The cheek joins a small robot's shoulder actuator to its lift carriage, 25 a year, indoors. With the shoulder's axis as datum, x outward and y down, the actuator is 70 across and bears on one face by a 50 mm spigot and six M3 screws on a 60 mm circle, while the carriage's rib bears on the opposite face with M4 threads at (−24, 42), (−24, 66) and (−13, 54). The actuator's 44 mm output passes through toward the rib's side, where the arm sweeps over the cheek 1 mm from its face; peak torque is 28 N m, and below y = 32 the carriage's body fills everything inward of x = −32.

The part is a flat link between a round flange and a narrow rib, so I mill it from 8 mm thick 6061 and anodise it. The outline and the 50 mm bore come from the actuator's side in one set-up, which keeps the spigot's seat square to the face that it bears on.

A disc of 72 backs the 70 mm actuator. From it a leg 25 wide runs down to the rib, with its edge at x = −31, 1 mm off the carriage. In the leg the peak torque gives 28,000 / (8 × 25² / 6) = 34 MPa, and about 43 with a screw hole taken out. 6061-T6 yields at about 270.

The arm passes 1 mm from the far face, so no screw head may stand out there. The six M3 heads sink into counterbores 3.5 deep. The M4 screws enter from the actuator's side.

The model, in CadQuery:

```python
"""Shoulder cheek. About the shoulder's axis, drawn flat; the actuator bears on z = 0."""

import cadquery as cq

BLOCK_TOP = 24
MAST_X = (-11, 14)
LIFT_X = (MAST_X[1] + BLOCK_TOP, 52)
LIFT_H = 22
LIFT_RIB = (78, 8)
CHEEK_T, CHEEK_D, CHEEK_SCREWS = 8, 72, [(60, -12), (60, 12), (71, 0)]
SHOULDER_AT = (84, -4, 54)
ACT_SPIGOT = 50
ACT_PCD = 60
CLEAR = {2: 2.4, 2.5: 2.9, 3: 3.4, 4: 4.5, 5: 5.5, 6: 6.6, 10: 11}
COUNTERBORE = {3: (6.5, 3.5), 4: (8, 4.5), 5: (10, 5.5)}
LEAD_IN = 0.5

sx, _, sz = SHOULDER_AT
x0, x1 = LIFT_X[1] + 1 - sx, LIFT_RIB[0] - sx

outline = [(x0, 0), (x1 + 24, 0), (x1 + 24, 28), (x1, sz - 10), (x1, sz + LIFT_H), (x0, sz + LIFT_H)]
p = (
    cq.Workplane("XY")
    .polyline(outline)
    .close()
    .extrude(CHEEK_T)
    .union(cq.Workplane("XY").circle(CHEEK_D / 2).extrude(CHEEK_T))
    .edges("|Z")
    .filter(lambda e: e.Center().y > 5)
    .fillet(5)
)

# A bore with a lead-in.
p = p.cut(cq.Workplane("XY").circle(ACT_SPIGOT / 2).extrude(CHEEK_T))
p = (
    p.faces("<Z")
    .edges("%CIRCLE")
    .filter(lambda e: abs(e.radius() - ACT_SPIGOT / 2) < 1e-4)
    .chamfer(LEAD_IN)
)

p = (
    p.faces(">Z")
    .workplane(origin=(0, 0, CHEEK_T))
    .polarArray(ACT_PCD / 2, 0, 360, 6)
    .cboreHole(CLEAR[3], *COUNTERBORE[3])
)
p = (
    p.faces(">Z")
    .workplane(origin=(0, 0, CHEEK_T))
    .pushPoints([(x - sx, sz - z) for x, z in CHEEK_SCREWS])
    .hole(CLEAR[4])
)

result = p
```
